- Holds one electromagnet over a moving magnet. Four identical blocks serve a mechanism, turned end for end, so both ends must suit. 8 a year.
- Datum, mm: the mechanism's centre; x outward, y back, z up.
- Magnet: 7 (y) by 4, at x 24.8, top at z 9.6; slides ±0.25 along y. Poles belong at z 10, within 0.05 along y.
- Core: 10 (y) by 3, 17 high, square corners. Coil: 8.9 by 8.4, 11 long, offset 3.25 along y. Shield: 10.4 by 9.7, up to 18.5 above the poles.
- Bracket: face at x 30.6, ledge under the block at z 10; M2 screws from outside at y ±9.8, z 13.5.
- Leads leave backward at x 24.8, z 26.
- Room: x from 14.5, y from −12.2, where the bracket's gusset stops the block's front end, to 12.7, z up to 34.
- A light beam needs the corner beyond (18.5,−12.2,10), (15.5,−7,10), (15.5,−12.2,16).
- Contents: 8 g; 4 N at 50 g. Heat leaves through the bracket; 4 K.

The block must place the poles, carry heat and stay out of the magnetic circuit. Aluminium 6061-T6 does all three, and each block is milled from solid.

The lower face is a 2 mm lid that rests on the bracket's ledge, so the poles, bonded flush with it, come to z 10. Its window is 10.1 mm long for a 10 mm core, which holds the core within 0.05 mm along the magnet's stroke. The block itself is pushed against the bracket's gusset at y −12.2 before its screws are tightened, as their 2.2 mm holes alone would let it shift 0.1 mm each way. The cutter runs out sideways at each end of the window to make room for the core's square corners.

Behind the lid a pocket of 16 by 10 mm, open at the top, takes coil and shield. The block is 24.4 mm long, so the M2 threads at y ±9.8 lie beyond the pocket's ends.

Facets clear the beam at both ends, and the 2.5 mm lead hole runs right through. One machining program therefore makes all four blocks.

The part in build123d (millimetres):

```python
"""Coil block. The upper right jiggle coil block, placed from the gimbal's centre; the other three are the same piece."""

from build123d import *

THREAD = {2: (0.4, 1.6, 2.2), 2.18: (0.454, 1.8, 2.4), 2.5: (0.45, 2.05, 2.7), 3: (0.5, 2.5, 3.2), 4: (0.7, 3.3, 4.5)}
TAP_DEPTH = dict(baffle=6.5, cover=4, hub=4, side=5.7, block=4.7)
BOND = 0.05  # glue line
BOSS_X = (14.5, 26.9)
LUG_X = 22.7
MOTOR_X = (LUG_X + BOSS_X[1]) / 2
CORE_W = 10
SHEET_T = 0.5
SHEETS = 6
STACK = SHEETS * SHEET_T
LID_T = 2
COIL_POCKET = (16, 10)
COIL_POCKET_R = 2.6
POTTING = 0.15  # epoxy beside the stacked cores and round the formed shields; the poles are bonded flush with the lid
POLE_WINDOW = (CORE_W + 2 * BOND, STACK + 2 * POTTING)  # its ends place a core's ground edges within 0.05 along the magnet's stroke
WINDOW_RELIEF = 2.2  # the cutter runs out sideways at each end of the window, which leaves room for the core's square corners
BLOCK_X, BLOCK_HALF, BLOCK_Z, BLOCK_CHAMFER = (15.5, 30.6), 12.2, (10, 31), 1
FACET = (3.6, 6.1, 7)
BLOCK_SCREW_Y, BLOCK_SCREW_Z, LEAD_Z, LEAD_HOLE = 9.8, 13.5, 26, 2.5
UP = (Align.CENTER, Align.CENTER, Align.MIN)


def front(y):
    """Sketch plane (x, z) that faces the front."""
    return Plane.XZ.offset(-y)


def span(a, b, r=0.0, mode=Mode.ADD):
    """A rectangle over the ranges a and b, with corners of radius r."""
    with Locations((sum(a) / 2, sum(b) / 2)):
        size = abs(a[1] - a[0]), abs(b[1] - b[0])
        return RectangleRounded(*size, r, mode=mode) if r else Rectangle(*size, mode=mode)


def bore(mouths, into, d, depth, lead_in=0.0):
    """Flat-ended holes from these points along the direction into."""
    with Locations(*[Plane(origin=m, z_dir=into) for m in mouths]):
        Cylinder(d / 2, depth, align=UP, mode=Mode.SUBTRACT)
        if lead_in:
            Cone(d / 2 + lead_in, d / 2, lead_in, align=UP, mode=Mode.SUBTRACT)


def blind_thread(mouths, into, d, depth):
    """Tapped holes, drilled two pitches deeper."""
    pitch, core, _ = THREAD[d]
    bore(mouths, into, core, depth + 2 * pitch)
    bore(mouths, into, d, depth)


def coil_pocket(poles, depth, ahead=0.0):
    """Room for one core with its coil and shield, behind a lid with a window that runs on ahead of the poles; poles is the core's own plane."""
    with BuildSketch(poles.offset(LID_T)) as pocket:
        RectangleRounded(*COIL_POCKET, COIL_POCKET_R)
    extrude(pocket.sketch, amount=depth - LID_T, mode=Mode.SUBTRACT)
    with BuildSketch(poles.offset(-ahead)) as window:
        Rectangle(*POLE_WINDOW)
        with GridLocations(POLE_WINDOW[0] - WINDOW_RELIEF, 1, 2, 1):
            SlotCenterToCenter(POLE_WINDOW[1], WINDOW_RELIEF, rotation=90)
    extrude(window.sketch, amount=ahead + LID_T, mode=Mode.SUBTRACT)


with BuildPart() as block:
    with BuildSketch(front(0)) as section:
        span(BLOCK_X, BLOCK_Z)
        chamfer(section.vertices().group_by(Axis.X)[0].sort_by(Axis.Y)[-1], BLOCK_CHAMFER)
    extrude(amount=BLOCK_HALF, both=True)
    # facets that clear the beam
    for s in (1, -1):
        corner = Vector(BLOCK_X[0], s * BLOCK_HALF, BLOCK_Z[0])
        split(bisect_by=Plane(origin=corner + (FACET[0], 0, 0), z_dir=(1 / FACET[0], -s / FACET[1], 1 / FACET[2])))
    coil_pocket(Plane(origin=(MOTOR_X, 0, BLOCK_Z[0]), x_dir=(0, 1, 0), z_dir=(0, 0, 1)), BLOCK_Z[1] - BLOCK_Z[0])
    bore([(MOTOR_X, -BLOCK_HALF, LEAD_Z)], (0, 1, 0), LEAD_HOLE, 2 * BLOCK_HALF)
    blind_thread([(BLOCK_X[1], s * BLOCK_SCREW_Y, BLOCK_SCREW_Z) for s in (1, -1)], (-1, 0, 0), 2, TAP_DEPTH["block"])

result = block.part
```
